Bring up to 111 A rms from a soldered track to an M5 screw connection. Heights are from the heat sink; x is across the module from the screw's axis.

- Track: top at 4.23, x −6 to 0, 8 mm long. A 4 mm wide bridge may be soldered on your foot between x −5.4 and −1.4.
- Other-pole metal lies below: a track level with yours from x = 1, and a bridge from x = 1.4 to 5.4, up to 7.3 high within 3.75 mm of the screw's axis along the module, and beyond that, on one side, rising at 45° to a rounded crest at 7.93. Keep 1 mm off both. Sleeved wires cross above, down to 10.25.
- The case comes down from above. It has a block from 13 to 18 high, 13 mm long, with a 1.4 x 10.4 mm slot centred on x = 6.5. The lid has a similar slot and ends at 28.9.
- An M5 nut is dropped into the lid before the connection is closed over it. Contact face at 30.

Cables pull up with 100 N; solder bears about 20 MPa briefly. Undrawn joints lift the part by 0.35 mm. 300,000 a year.

A 1 mm strip of half-hard copper, nickel-plated, does this in one progressive die. The leg stands upright through both slots; its 10 mm wide top is folded over the nut last.

The foot is flat for 4.4 mm and 7.5 mm wide. Pulled directly, it would peel: 100 N at 10.1 mm makes about 45 MPa with the direct stress. So two ears, 13 mm across, catch under the block on 2.6 mm², at 39 MPa. Their tops are drawn at 12.6, which leaves 0.05 mm after the joints have lifted the part.

Between foot and ears the strip steps sideways at 8.7 to 9.7, between the metal below and the wires above. Its edge passes 1.1 mm from the bridge's rounded crest. This step flexes and spares the solder.

The 6.1 x 5.6 mm oblong hole lets the nut find the screw. One weakness stays: the folded pad begins to yield at about 64 N on the screw, so cables need support.

The model, in build123d:

```python
"""Power terminal. The ears pass a pull to the housing; the step below them gives, and spares the soldered foot."""

from build123d import *

WIDTH = 20
HEIGHT = 30
BASE_T = 3
ANCHOR_Z = 13
TERMINAL_W, TERMINAL_T, BEND_R = 10, 1, 0.8
LEG_X, PAD_TIP_X, PAD_CHAMFER = 6.5, -6, 1.5
PAD_HOLE_L, PAD_HOLE_W = 6.1, 5.6
PAD_Z = HEIGHT - TERMINAL_T
NECK_W, TOE_X, RISER_X, STEP_Z = 7.5, -5.8, -0.1, 9.2  # foot and expansion step
NECK_Z, EAR_Z, EAR_SPAN = 10.7, 11.1, 13  # the ears bear under the anchor
JOINT_ROOM = 0.4  # over the ears; the undrawn braze and solder under the foot take up all but 0.05
EAR_TOP_Z = ANCHOR_Z - JOINT_ROOM
CERAMIC_T = 0.63
FOIL_T = 0.3
TRACK_Z = BASE_T + FOIL_T + CERAMIC_T
CIRCUIT_Z = TRACK_Z + FOIL_T
TERMINAL_EAR = [(NECK_W / 2, NECK_Z), (EAR_SPAN / 2, EAR_Z), (EAR_SPAN / 2, EAR_TOP_Z), (TERMINAL_W / 2, EAR_TOP_Z)]


def bent_strip(plane, middle_line, thickness, width):
    """A strip bent along a line, as wide on one side of the plane as on the other."""
    with BuildPart() as strip:
        with BuildSketch(plane):
            with BuildLine():
                FilletPolyline(*middle_line, radius=BEND_R + thickness / 2)
            trace(line_width=thickness)
        extrude(amount=width / 2, both=True)
    return strip.part


foot_z, pad_z = CIRCUIT_Z + TERMINAL_T / 2, HEIGHT - TERMINAL_T / 2
line = [(TOE_X, foot_z), (RISER_X, foot_z), (RISER_X, STEP_Z), (LEG_X, STEP_Z), (LEG_X, pad_z), (PAD_TIP_X, pad_z)]
with BuildPart() as terminal:
    add(bent_strip(Plane.XZ, line, TERMINAL_T, WIDTH))
    with BuildSketch(Plane.YZ):
        Polygon((0, 0), (NECK_W / 2, 0), *TERMINAL_EAR, (TERMINAL_W / 2, HEIGHT), (0, HEIGHT), align=None)
        mirror(about=Plane.YZ)
    extrude(amount=WIDTH, both=True, mode=Mode.INTERSECT)
    chamfer(terminal.edges().filter_by(Axis.Z).group_by(Axis.X)[0], PAD_CHAMFER)
    with BuildSketch(Plane.XY.offset(PAD_Z)):
        SlotOverall(PAD_HOLE_L, PAD_HOLE_W)
    extrude(amount=TERMINAL_T, mode=Mode.SUBTRACT)

result = terminal.part
```
